This piece joins the turning ring in a figure's waist to the hinge on which the trunk tilts. We build 20 figures a year, for indoor use.

Datum: the turning axis, and the piece's underside as z = 0. It lies on a gear hub 56 mm across, with a central boss 34.97 mm across and 3 high. Six M4 screws come through from above at (0, ±22.5) and (±15.9, ±15.9). The gear's teeth, 115.5 mm over the tips, turn with it 2 mm below the underside. The pinion that drives them, 40.5 mm over the tips, has its fixed axis at (53, -53) and its top 1 mm below the underside; the front of the piece swings over it, as the waist turns 25° either way. Cables rise through the boss.

Two upright cheeks stand on top, their feet 10 x 64 mm, centred on x = ±26. Each has M5 threads at y = ±24 and 4 mm dowels at y = ±12. They must line up for one shaft.

In front, a tilt actuator's bracket, 25 x 46, is centred on y = -60, with M5 screws 16 mm in front of that point and 16 mm behind it. It presses down with up to 1,000 N.

The actuator's push sizes the plate. The weakest section runs through the front cheek screws, 36 mm behind the load: 36 N m. Of its 76 mm the holes leave about 51, so at 10 thick it has 850 mm³, and the stress is 42 MPa. 6061 aluminium is ample, and light.

I mill it from plate in two set-ups. The outline is 76 mm wide under the cheeks and narrows to 36 at the front, where only the bracket stands.

With 2 mm over the gear and 1 mm over its pinion, no screw head may show below. The four M5 cheek screws go up from the underside in counterbores 5.5 deep. Reamed dowel holes place the cheeks, so their bearings line up without adjusting. The central 35 mm seat drops over the boss and leaves the cables' way open. Two tapped M5 holes take the actuator's bracket from above. It is tumbled and anodised.

CAD program (CadQuery, mm):

```python
"""Turntable, drawn at its height in the figure: the underside, z = 0 in the brief, lies at z = 1054 here."""

import math
import cadquery as cq

PELVIS_Z = 1010  # underside of the pelvis plate


def sin(degrees):
    return math.sin(math.radians(degrees))


def cos(degrees):
    return math.cos(math.radians(degrees))


def circle_of(d, count, first=0):
    return [(d / 2 * cos(first + 360 * k / count), d / 2 * sin(first + 360 * k / count)) for k in range(count)]


def corners(w, h, x=0, y=0):
    return [(x + a * w / 2, y + b * h / 2) for a, b in ((-1, -1), (1, -1), (1, 1), (-1, 1))]


CLEAR = {4: 4.5, 5: 5.5}
LEAD_IN = 0.5
GLUE_GAP = 0.02  # the dowels slide into their holes, and retaining compound holds them

PELVIS_T = 12
PELVIS_TOP = PELVIS_Z + PELVIS_T
SLEW_H = 15
SLEW_INNER_BOLTS = circle_of(45, 8)
SLEW_Z = PELVIS_TOP - 2
SPUR_W = 12
SPUR_Z = SLEW_Z + SLEW_H + 5
TABLE_Z, TABLE_T = SPUR_Z + SPUR_W + 2, 10
CHEEK_X = 21
CHEEK_T = 10
TABLE_BOLTS = [(x, y) for x, y in SLEW_INNER_BOLTS if abs(x) < CHEEK_X]
CHEEK_BOLTS, CHEEK_DOWELS = corners(2 * CHEEK_X + CHEEK_T, 48), corners(2 * CHEEK_X + CHEEK_T, 24)
CLEVIS_BOLTS = (-16, 16)
JACK_FOOT_Y = -60

# plate with rounded corners
table = (
    cq.Workplane("XY", origin=(0, 0, TABLE_Z))
    .polyline([(-18, -86), (18, -86), (38, -34), (38, 36), (-38, 36), (-38, -34)])
    .close()
    .extrude(TABLE_T)
    .edges("|Z").edges("not <Y").fillet(12)
    .edges("|Z").edges("<Y").fillet(8)
)

# bearing seat, with a lead-in at the underside
table = (
    table.pushPoints([(0, 0)]).circle(35 / 2).cutBlind(TABLE_T)
    .faces("<Z").edges("%CIRCLE").edges(cq.selectors.RadiusNthSelector(-1)).chamfer(LEAD_IN)
)

# bolt and dowel holes, all from the underside
result = (
    table
    .pushPoints(TABLE_BOLTS).circle(CLEAR[4] / 2).cutBlind(TABLE_T)
    .pushPoints(CHEEK_BOLTS).circle(CLEAR[5] / 2).cutBlind(TABLE_T)
    .pushPoints(CHEEK_BOLTS).circle(10 / 2).cutBlind(5.5)
    .pushPoints(CHEEK_DOWELS).circle((4 + GLUE_GAP) / 2).cutBlind(TABLE_T)
    .pushPoints([(0, JACK_FOOT_Y + v) for v in CLEVIS_BOLTS]).circle(5 / 2).cutBlind(TABLE_T)
)
```
